A toddler's chair needs a frame round its back that also serves as the carrying handle. It stands on a flat seat 15 mm thick, in two upright through mortises, 14 mm across by 12 mm fore and aft with 3.5 mm corners, at 197.4 mm centres. From the midpoint between them at the seat's top, three spindles end 37.9 mm rearward and 258.5 mm up, at 0 and ±61 mm across. Each ends in a 14 mm shoulder and a tenon 8.9 mm across and 12 long; all lean 3° back, the outer two also 2° outward. The top takes 100 N rearward, and the chair, up to 2 kg, is lifted by it. The chair is used indoors and painted. Its carton leaves 320 mm of width and 348 mm above the seat. We build 300 chairs a year, with no budget for bending forms.

One piece has to turn two corners without short grain and without forms, so I rout it flat from 15 mm birch plywood. The band is 17 mm wide, with 50 mm outer corners.

It leans 8°, so that its middle plane meets the three spindle tenons. The 6° splay keeps the corners clear of the outer spindles. The crown's underside lies 262 mm up the hoop, just clear of the spindle shoulders, so the posts' own shoulders set the height.

The mortises are upright but the posts slant. The blank therefore runs 18 mm below the shoulders, and the tenons are cut from that stock with the hoop stood feet up. Each tenon has a 2.5 mm slit for a wedge, cut across the plies so that the wedge cannot part them.

The spindle sockets are 9 mm across, bored in a jig. They run 12.5 mm from the spindle shoulders, which is about 11.7 mm into the rail, before the drill's point. They leave about 2.4 mm of wood at each side, and less at the mouths, where the rail's edges are rounded.

The part in OpenSCAD (millimetres):

```openscad
/*
Hoop, drawn lying flat: y runs up the hoop and z points forward.

The origin is on its middle plane at the seat's top, 1.05 mm behind the midpoint between the mortises.
HOOP_AT places it in the chair, where z is up from the floor and y is rearward.
*/

$fn = 96;

PLY = 15;  // birch plywood, for seat and hoop
EDGE_R = 1.5;
SEAT_Z = 252;
TOP_TENON = [9, 12, 1];  // a spindle's upper end
GLUE_GAP = 0.1;  // off the tenon's diameter
GLUE_ROOM = 0.5;  // under the tenon's end
POINT = tan(31);  // slope of a 118 degree drill point
DRILL_START = 5;  // clear of the wood, above a hole's mouth
KERF = 2.5;
KERF_DEPTH = 11;
WEDGE_L = 10;
WEDGE_HEAD = 3;
WEDGE_TIP = 2.2;
LEG_H = SEAT_Z - PLY;
LEG_D = 34;
HOOP_H = 279;
HOOP_FOOT_W = 216;
HOOP_BAND = 17;
HOOP_R = 50;
HOOP_Y = 92;
HOOP_LEAN = 8;
HOOP_SPLAY = 6;
MORTISE_X = 14;  // each post is tenoned through the seat and wedged
MORTISE_Y = 12;
MORTISE_R = 3.5;
FOOT_STOCK = PLY + 3;  // the posts are drawn on below their shoulders, then cut off there
SPINDLE_L = 259;  // from the seat to the top shoulder, which stays just clear of the hoop
SPINDLE_PITCH = 52;  // on the seat
SPINDLE_LEAN = 3;
SPINDLE_FAN = 2;
CROWN_AT = HOOP_H - HOOP_BAND + TOP_TENON[1] / 2 - TOP_TENON[2];  // the top tenons cross the hoop's middle plane here
SPINDLE_Y = HOOP_Y + CROWN_AT * sin(HOOP_LEAN - SPINDLE_LEAN) / cos(SPINDLE_LEAN);
HOOP_BIT = [TOP_TENON[0], TOP_TENON[1] + GLUE_ROOM];
HOOP_AT = [[0, HOOP_Y, SEAT_Z], [90 - HOOP_LEAN, 0, 0]];  // position, rotation
MORTISES_XY = [for (s = [-1, 1])
    [s * (HOOP_FOOT_W - HOOP_BAND - PLY * tan(HOOP_SPLAY)) / 2,
     HOOP_Y - PLY / 2 * tan(HOOP_LEAN)]];  // on the posts' centre lines

EDGE_STEPS = 8;  // facets across a rounded edge
eps = 0.01;

// height and setback of a rounded edge, from its side (a = 0) to the face (a = 90)
function edge_z(a) = PLY / 2 - EDGE_R + EDGE_R * sin(a);
function edge_set(a) = EDGE_R * (1 - cos(a));

// takes children from the chair's frame to the hoop's
module chair_to_hoop() {
    rotate(-HOOP_AT[1]) translate(-HOOP_AT[0]) children();
}

// A drilled hole; a blind one ends in the drill's point.
module drill(bit) {
    d = bit[0];
    depth = bit[1];
    rotate_extrude()
        polygon([[0, -depth - d / 2 * POINT], [d / 2, -depth], [d / 2, DRILL_START], [0, DRILL_START]]);
}

module wedge(width) {
    rotate([90, 0, 0])
        linear_extrude(height = width, center = true)
            polygon([
                [-WEDGE_TIP / 2, -WEDGE_L], [WEDGE_TIP / 2, -WEDGE_L],
                [WEDGE_HEAD / 2, 0], [WEDGE_HEAD / 2, eps],
                [-WEDGE_HEAD / 2, eps], [-WEDGE_HEAD / 2, 0]
            ]);
}

// The slit in a through tenon: cut parallel, and drawn as its wedge has opened it.
module kerf() {
    difference() {
        children();
        cube([KERF, LEG_D, 2 * KERF_DEPTH], center = true);
        wedge(LEG_D);
    }
}

// outline with rounded top corners; an inset one runs out below the feet
module hoop_blank(inset) {
    slope = tan(HOOP_SPLAY);
    x = HOOP_FOOT_W / 2 - inset;
    top = HOOP_H - inset;
    r = HOOP_R - inset;
    foot = FOOT_STOCK + inset;
    foot_x = x - foot * slope;
    corner_x = x + (top - r) * slope - r / cos(HOOP_SPLAY);
    hull() {
        for (s = [-1, 1])
            translate([s * corner_x, top - r]) circle(r = r, $fn = 180);
        polygon([[-foot_x, -foot], [foot_x, -foot], [0, top - r]]);
    }
}

module hoop_outside() {
    hull()
        for (i = [0 : EDGE_STEPS]) {
            a = 90 * i / EDGE_STEPS;
            linear_extrude(height = 2 * edge_z(a), center = true)
                offset(delta = -edge_set(a)) hoop_blank(0);
        }
}

// the opening, flared at both faces to round its edges
module hoop_inside() {
    linear_extrude(height = PLY, center = true) hoop_blank(HOOP_BAND);
    for (side = [0, 1])
        mirror([0, 0, side])
            for (i = [0 : EDGE_STEPS - 1])
                hull()
                    for (a = [90 * i / EDGE_STEPS, 90 * (i + 1) / EDGE_STEPS])
                        translate([0, 0, edge_z(a)])
                            linear_extrude(height = eps)
                                offset(delta = edge_set(a)) hoop_blank(HOOP_BAND);
}

// the shoulders stand flat on the seat
module above_seat() {
    rotate([HOOP_LEAN - 90, 0, 0])
        translate([-HOOP_H, -HOOP_H, 0])
            cube(2 * HOOP_H);
}

module tenon() {
    r = MORTISE_R - GLUE_GAP / 2;
    kerf()  // across the plies, so that the wedge can't part them
        translate([0, 0, -PLY - eps])
            linear_extrude(height = PLY + eps)
                offset(r = r)
                    square([MORTISE_X - GLUE_GAP - 2 * r, MORTISE_Y - GLUE_GAP - 2 * r], center = true);
}

module hoop() {
    difference() {
        union() {
            intersection() {
                difference() {
                    hoop_outside();
                    hoop_inside();
                }
                above_seat();
            }
            chair_to_hoop()
                for (at = MORTISES_XY)
                    translate([at[0], at[1], LEG_H])
                        rotate([180, 0, 0])
                            tenon();
        }
        chair_to_hoop()
            for (i = [-1 : 1])
                translate([i * SPINDLE_PITCH, SPINDLE_Y, SEAT_Z])
                    rotate([-SPINDLE_LEAN, 0, 0])
                        rotate([0, i * SPINDLE_FAN, 0])
                            translate([0, 0, SPINDLE_L])
                                rotate([180, 0, 0])
                                    drill(HOOP_BIT);
    }
}

hoop();
```
